A mowing robot's wheel axle needs a rigid, sealed carrier on the gearbox's steel mounting plate. From the plate's face outward, the gearbox's 25 mm pilot projects 1.6 mm and centres the carrier, and four M4 screws on a 35 mm circle pass through into the gearbox. The axle arrives with its bearings already pressed on: 24 mm outside at 7.5 to 12.5 mm, 21 mm outside at 35 to 40 mm. It goes in from the plate's end and must then be held endways. A 12 × 21 × 4 mm lip seal follows at 42 to 46 mm, and the turning wheel's hub begins at 48 mm. A rubber sleeve grips the outside from 11 to 28.5 mm; its bore tapers from 27.0 to 26.4 mm. The wheel pushes with up to 150 N, 73.5 mm from the plate. It works in rain and grass juice, and 30,000 a year are wanted.

A round aluminium casting with a flange gives the shape cheaply at 30,000 a year, but cast bores can't hold bearings. A380 is therefore die-cast with stock in the bore and on the flange. Both bearing seats and the pilot's seat are then bored in one chucking, so they share an axis.

The larger seat lies toward the flange, so the axle slides in with both bearings. A shoulder at 40.2 mm stops the outer bearing after 0.2 mm, and a circlip groove before the inner one locks the set. The groove is 0.1 mm wider than its clip, so the end float is 0.3 mm in all. The seal is pressed in from the other end, against the same shoulder.

Outside, the barrel tapers from 27.8 to 26.4 mm. That is the casting's draft, and it stretches the sleeve by about 2 %. The weakest ring is at the circlip groove, 1.3 mm thick: 150 N × 67 mm gives about 15 MPa there. The flange is 46 mm across and 5 mm thick.

The model, in build123d:

```python
"""Axle housing."""

import math
from build123d import *

GEAR_PCD = 35
GEAR_PILOT = 25
HOUSING_L, HOUSING_FLANGE, HOUSING_D, HOUSING_MOUTH, HOUSING_LIP = 46.5, (46, 5), (27.8, 26.4), 2, 18.4
BEARINGS, BEARING_Z = ((15, 24, 5), (12, 21, 5)), (7.5, 35)  # 6802 and 6801, and where they start in the housing
SEAT_PLAY = 0.01
END_FLOAT = 0.2
CIRCLIP, AXLE_SEAL = (25.2, 1.2), (12, 21, 4)  # DIN 472 for a bore of 24: groove, thickness
LIP_Z = (BEARING_Z[1] + BEARINGS[1][2] + END_FLOAT, HOUSING_L - AXLE_SEAL[2] - 0.5)  # the shoulder between outer bearing and seal


def polar(r, degrees):
    return r * math.cos(math.radians(degrees)), r * math.sin(math.radians(degrees))


GEAR_HOLES = [polar(GEAR_PCD / 2, 45 + 90 * k) for k in range(4)]
SEATS, PILOT_SEAT = [outside + SEAT_PLAY for _, outside, _ in BEARINGS], GEAR_PILOT + 0.03
SEAT_END, SEAT_START, GROOVE_Z = BEARING_Z[0] + BEARINGS[0][2] + 0.5, BEARING_Z[1] - 0.5, (BEARING_Z[0] - CIRCLIP[1] - 0.1, BEARING_Z[0])

(flange, t), (root, tip), (inner, outer), pilot, groove, seal = HOUSING_FLANGE, HOUSING_D, (d / 2 for d in SEATS), PILOT_SEAT / 2, CIRCLIP[0] / 2, AXLE_SEAL[1] / 2
with BuildPart() as housing:
    with BuildSketch(Plane.XZ):  # the axle slides in with both bearings from the flange's end, and the seal is pressed in at the other
        Polygon((pilot + 0.4, 0), (flange / 2, 0), (flange / 2, t), (root / 2, t), (tip / 2, HOUSING_L), (seal + 0.5, HOUSING_L), (seal, HOUSING_L - 0.5), (seal, LIP_Z[1]),
                (HOUSING_LIP / 2, LIP_Z[1]), (HOUSING_LIP / 2, LIP_Z[0]), (outer, LIP_Z[0]), (outer, SEAT_START), (inner - 0.6, SEAT_END + 1), (inner, SEAT_END),
                (inner, GROOVE_Z[1]), (groove, GROOVE_Z[1]), (groove, GROOVE_Z[0]), (inner, GROOVE_Z[0]), (inner, HOUSING_MOUTH + 0.5), (pilot, HOUSING_MOUTH), (pilot, 0.4), align=None)
    revolve()
    with Locations(*[(x, y, t) for x, y in GEAR_HOLES]):
        Hole(2.25, t)

result = housing.part
```
